Cooks open this chilled cabinet's door by its top edge, often with wet hands and many times an hour. The part closes the door's top and gives them something to hold.

Datum: the middle of the door's top and the gasket's sealing plane. The door is 416 wide. Its front sheet is set back below the top, to 28 in front of the plane, and ends 1.5 below the datum; the part is joined to it. The gasket's frame seats on a surface 14.5 in front of the plane. Further down, the door's front stands at 53.

The upper hinge pin, 8 mm thick, hangs 197.5 to the right and 34 in front. It runs in a plastic bush that snaps into an 11 mm hole. The pin only steadies the door, with about 12 N sideways.

There is 15 mm free above. We need 4,000 yearly.

The pull takes every opening force and also holds the upper bush, so it is thicker than a door skin needs to be: 1.52 mm stainless 304. It is laser cut and folded, with no tool of its own.

The strip runs the full 416 mm, so a hand can take hold anywhere. It comes forward to 53, level with the door's front, and its lip hangs 18 down. Between the lip and the recessed sheet, 23.5 mm is free for fingers. At the rear, a 10 mm flange turns down at 14.5 and continues the seat for the gasket's frame.

The 11 mm bush hole lies on the hinge axis. The lip's lower corners have a 6 mm radius, and all edges are brushed, because bare fingers meet them.

CAD program (OpenSCAD, mm):

```openscad
// Right pull.

$fn = 96;

PLATE = 1.52;
DOOR_W = 416;
DOOR_FRONT = -53;
DOOR_REAR = -14.5;
PULL_H = 18;
RETURN = 10;
PIVOT_X = DOOR_W / 2 - 10.5;
PIVOT_Y = -34;
BUSH_D = 11;
BEND = 2 * PLATE;  // outside radius of the bends
CORNER_R = 6;
EPS = 0.01;

function arc(centre, r, from, to, steps = $fn / 4) = [
    for (i = [0 : steps])
        let (a = from + (to - from) * i / steps)
            centre + r * [cos(a), sin(a)]
];

// Section of the bent plate, drawn as [y, z]
module section() {
    rear_bend = [DOOR_REAR - BEND, -BEND];
    front_bend = [DOOR_FRONT + BEND, -BEND];

    polygon(concat(
        [[DOOR_REAR, -RETURN]],
        arc(rear_bend, BEND, 0, 90),
        arc(front_bend, BEND, 90, 180),
        [[DOOR_FRONT, -PULL_H], [DOOR_FRONT + PLATE, -PULL_H]],
        arc(front_bend, BEND - PLATE, 180, 90),
        arc(rear_bend, BEND - PLATE, 90, 0),
        [[DOOR_REAR - PLATE, -RETURN]]
    ));
}

// Waste outside the rounded lower corner at the +x end of the front
module corner_cutter() {
    translate([DOOR_W / 2 - CORNER_R, DOOR_FRONT + PLATE + EPS, CORNER_R - PULL_H])
        rotate([90, 0, 0])
            linear_extrude(PLATE + 2 * EPS)
                difference() {
                    translate([0, -CORNER_R - EPS])
                        square(CORNER_R + EPS);
                    circle(r = CORNER_R);
                }
}

module pull() {
    difference() {
        translate([-DOOR_W / 2, 0, 0])
            rotate([90, 0, 90])
                linear_extrude(DOOR_W)
                    section();

        corner_cutter();
        mirror([1, 0, 0])
            corner_cutter();

        translate([PIVOT_X, PIVOT_Y, -PULL_H - EPS])
            cylinder(d = BUSH_D, h = PULL_H + 2 * EPS);
    }
}

pull();
```
